A disc stays on a robot's tool face so that a second disc, with the gripper on it, can be released from the arm's side; 100 are needed a year. With the tool face as datum, the arm offers a 63 mm face with a 31.5 mm recess 6 mm deep, four M6 threads 9 mm deep on a 50 mm circle at 45°, and a 6 mm pin hole 25 mm from the axis at 90°, while the second disc is 80 mm across and has a pilot of 31.45 mm, 2.5 mm long, and four M3 threads on a 72 mm circle at 45°. An 8 mm round connector passes through 8 mm off the axis, at 0°, and the joint carries 12 Nm of twist and about 4 Nm of bending.

The plate has to be centred on both sides, so it is turned from 6061: a 31.45 mm pilot toward the arm, a 31.5 mm recess toward the second disc. The holes are then milled.

Its 80 mm diameter matches the second disc and leaves a rim outside the 63 mm tool face. The M3 heads sit in that rim, sunk 4 mm from the arm's side, where a key reaches them past the wrist. At 12 Nm each M3 takes 12 / (4 × 0.036) = 83 N.

The thickness of 11 mm is shared out by the M6 screws: 5.5 mm to sink their heads below the face, 5.5 mm to clamp. They must be button heads, 3.3 mm high; a cap head of 6 mm would stand 0.5 mm proud and keep the discs apart. The recess is 6 mm deep and leaves 5 mm of floor behind the pilot. The pin hole is 5.98 mm, so a 6 mm dowel is pressed in and clocks the plate. The pilot has only 0.025 mm of play a side, so the pin hole's axis is held in a zone of 0.02 mm from the pilot, as the arm's is from its recess; then pilot and dowel go in at once. The connector's hole is 9 mm, which leaves it free.

The part in build123d (millimetres):

```python
"""Adapter plate."""

import math
from build123d import *

DOWN = (Align.CENTER, Align.CENTER, Align.MAX)
CLEARANCE = {2: 2.4, 2.5: 2.9, 3: 3.4, 4: 4.5, 5: 5.5, 6: 6.6, 8: 9}
SLIP = 0.05  # comes off the shaft in a sliding or bonded fit
DOWEL_FIT = 0.02  # a hole that holds an m6 dowel is reamed so much under size


def polar(radius, angle):
    return (radius * math.cos(math.radians(angle)), radius * math.sin(math.radians(angle)))


def circle_of(radius, count, start=0):
    return [polar(radius, start + 360 * k / count) for k in range(count)]


M6_WELL = (11, 3.5)
M3_WELL = (6, 4)
TOOL_RECESS = 31.5
TOOL_BOLTS = circle_of(25, 4, 45)
TOOL_PIN = (0, 25)
LEAD_HOLE = 8
LEAD_AT = (8, 0)
ADAPTER, ADAPTER_THICK, ADAPTER_SCREWS, TOOL_PILOT = 80, 11, circle_of(36, 4, 45), 2.5
ADAPTER_WELL = 5.5
TOOL_RECESS_DEPTH = 6


def half_section(points):
    """The (radius, z) outline of a round piece; a third number chamfers that corner, or rounds it if negative."""
    with BuildSketch(Plane.XZ) as sketch:
        with BuildLine():
            Polyline([p[:2] for p in points], close=True)
        make_face()
        for r, z, size in (p for p in points if len(p) == 3):
            corner = sketch.vertices().sort_by_distance((r, z))[0]
            if size > 0:
                chamfer(corner, size)
            else:
                fillet(corner, -size)
    return sketch.sketch


def bore(diameter, depth):
    Cylinder(diameter / 2, depth, align=DOWN, mode=Mode.SUBTRACT)


def counterbored(thread, well, depth):
    bore(*well)
    bore(CLEARANCE[thread], depth)


def at_height(points, z):
    return Locations(*[(x, y, z) for x, y in points])


FLIP = Rot(X=180)


def adapter_disc():
    """Pilot toward the arm and centring recess toward the gripper, ISO 9409-1-50-4-M6."""
    pilot, floor = (TOOL_RECESS - SLIP) / 2, ADAPTER_THICK - TOOL_RECESS_DEPTH
    return half_section([(0, -TOOL_PILOT), (pilot, -TOOL_PILOT, 0.5), (pilot, 0), (ADAPTER / 2, 0), (ADAPTER / 2, ADAPTER_THICK),
                         (TOOL_RECESS / 2, ADAPTER_THICK, 0.5), (TOOL_RECESS / 2, floor), (0, floor)])


with BuildPart() as plate:
    revolve(adapter_disc())
    with at_height(TOOL_BOLTS, ADAPTER_THICK):
        counterbored(6, (M6_WELL[0], ADAPTER_WELL), ADAPTER_THICK)
    with Locations(TOOL_PIN):
        Hole((6 - DOWEL_FIT) / 2)
    with Locations(*[Pos(x, y) * FLIP for x, y in ADAPTER_SCREWS]):
        counterbored(3, M3_WELL, ADAPTER_THICK)
    with Locations(LEAD_AT):
        Hole(LEAD_HOLE / 2 + 0.5)

result = plate.part
```
